Two of these carry the upper chain of a hose feeder, and a spring presses each one down.

Measure from the hose axis and the feeder's middle. Two bearing housings of 37.95 mm sit 40 mm up, one 69.85 mm forward, the other 70.85 mm back; the rear one is turned to tension the chain, then locked. Two M5 bolts for a chain guide pass 22 mm either side of the middle, also 40 mm up. The ends slide in upright slots 12.2 mm wide whose floors are 256 mm apart. The spring is 27 mm across and 74 mm long when fitted; its top is held 87 mm up. An M6 stud runs through it from the plate below, which can be shaped to suit you.

Spring load is 695 N, and 1,120 N when a coupling lifts one end's sprocket. The chain needs greasing. 80 a year.

The spring leaves its seat only 13 mm above the hose axis, right where bending is worst. With a coupling under one sprocket the moment there is 1,120 × 0.06985 = 78 N m.

A straight lower edge at 3.5 mm would leave 9.5 mm of depth. Beside the 6.6 mm stud hole that means about 1,000 MPa, and the plate fails. So the edge drops in a keel to 23.5 mm below the axis. The section is then 36.5 mm deep and 5.2 mm wide net, 1,155 mm³, and sees 68 MPa nominal. 6061 bears that, with room for the peak at the hole.

The plate is milled 11.8 mm thick and 255.6 mm long, to slide freely in its slots. A 30 mm pocket, open at the top, takes the spring. Corner radii of 3.2 mm would leave only 23.6 mm of flat floor, and the 27 mm spring would ride up to 0.5 mm high on them. So these radii are 1.5 mm, which leaves 27 mm flat. Two 38 mm seats take the housings, and a hole from the top edge brings a set screw onto the rear one. Two 20 × 9 mm windows let grease in.

The model, in build123d:

```python
"""Upper plate. The keel makes it 36.5 deep under the spring, where a coupling under one sprocket bends it with 78 N m.
It is drawn lying flat: x runs forward from the feeder's middle, y up from the hose axis, and z through the thickness."""

from build123d import *

Y = Vector(0, 1, 0)
Z = Vector(0, 0, 1)
CUT = Mode.SUBTRACT
LEAD_IN = 0.5  # chamfer on turned edges and on the mouths of seats
CLEAR = {3: 3.4, 4: 4.5, 5: 5.5, 6: 6.6, 8: 9, 10: 11}
FEED_HALF = 136
HEAD_T = 24
HEAD_SLOT = 16
HEAD_IN = FEED_HALF - HEAD_T
SIDE_Y = (20, 32)
SIDE_GAP, UPPER_TOP, SPRING_SEAT, SPRING_GAP, WINDOW = 3.5, 76, 13, 30, (20, 9, 30, 62)
KEEL_X, KEEL_DROP, KEEL_R = (10, 45), 27, 10  # the upper plates deepen under their springs, into a dip in the lower ones
CHAIN_PITCH = 12.7
CHAIN_RUN = 11
AXLE_X = CHAIN_RUN * CHAIN_PITCH / 2
AXLE_Z = 40
CUP_D = 38
CUP_ECCENTRIC = 1
GUIDE_BOLT_X = 22


def frame(at, way=Z, across=None):
    return Plane(origin=at, z_dir=way, x_dir=across).location


def rod(d, length, spots=((0, 0, 0),), way=Z, mode=Mode.ADD):
    with Locations(*[frame(spot, way) for spot in spots]):
        Cylinder(d / 2, length, align=(Align.CENTER, Align.CENTER, Align.MIN), mode=mode)


def taper(d0, d1, length, spots=((0, 0, 0),), way=Z, mode=Mode.ADD):
    with Locations(*[frame(spot, way) for spot in spots]):
        Cone(d0 / 2, d1 / 2, length, align=(Align.CENTER, Align.CENTER, Align.MIN), mode=mode)


def drill(d, depth, spots, way=-Z):
    rod(d, depth, spots, way, CUT)


def seat(d, depth, spots, way=-Z):
    """A bore that fits, with its lead-in."""
    drill(d, depth, spots, way)
    taper(d + 2 * LEAD_IN, d, LEAD_IN, spots, way, CUT)


def outline(corners, plane=Plane.XY):
    """A sketch through corners (u, v) or (u, v, radius)."""
    with BuildSketch(plane) as sketch:
        points = [c[:2] for c in corners]
        turning = sum(a[0] * b[1] - a[1] * b[0] for a, b in zip(points, points[1:] + points[:1]))
        Polygon(*(points if turning > 0 else points[::-1]), align=None)
        for u, v, radius in (c for c in corners if len(c) == 3 and c[2]):
            fillet(sketch.vertices().sort_by_distance((u, v, 0))[0], radius)
    return sketch.sketch


def panel(u0, u1, v0, v1, radius=0, plane=Plane.XY):
    return outline([(u0, v0, radius), (u1, v0, radius), (u1, v1, radius), (u0, v1, radius)], plane)


SIDE_HALF = HEAD_IN + HEAD_SLOT - 0.2
SIDE_T = SIDE_Y[1] - SIDE_Y[0]
CUP_X = (-AXLE_X - CUP_ECCENTRIC, AXLE_X)


def side_plate_holes(s, thick, edge):
    """Bearing seats, guide bolts, greasing windows, and the screw that locks the adjusting housing. s is -1 below the hose."""
    seat(CUP_D, thick, [(x, s * AXLE_Z, thick) for x in CUP_X])
    drill(CLEAR[5], thick, [(x, s * AXLE_Z, thick) for x in (-GUIDE_BOLT_X, GUIDE_BOLT_X)])
    for x in (-WINDOW[2], WINDOW[2]):
        extrude(panel(x - WINDOW[0] / 2, x + WINDOW[0] / 2, s * WINDOW[3] - WINDOW[1] / 2, s * WINDOW[3] + WINDOW[1] / 2, 4.4), thick, mode=CUT)
    drill(5, abs(edge) - AXLE_Z, [(CUP_X[0], edge, thick / 2)], -s * Y)


def side_plate_outline(back, edge):
    """From its straight back to the edge that faces the other plate."""
    half = [(SIDE_HALF, back), (SIDE_HALF, edge), (KEEL_X[1], edge, KEEL_R), (KEEL_X[0], edge - KEEL_DROP, KEEL_R)]
    return outline(half + [(-x, *rest) for x, *rest in half[::-1]])


UPPER_T = SIDE_T - 0.2

with BuildPart() as plate:
    extrude(side_plate_outline(UPPER_TOP, SIDE_GAP), UPPER_T)
    extrude(panel(-SPRING_GAP / 2, SPRING_GAP / 2, SPRING_SEAT, 2 * UPPER_TOP, 1.5), UPPER_T, mode=CUT)  # its corners leave the spring 27 of flat floor
    side_plate_holes(1, UPPER_T, UPPER_TOP)
    drill(CLEAR[6], SPRING_SEAT + KEEL_DROP, [(0, SPRING_SEAT, UPPER_T / 2)], -Y)

result = plate.part
```
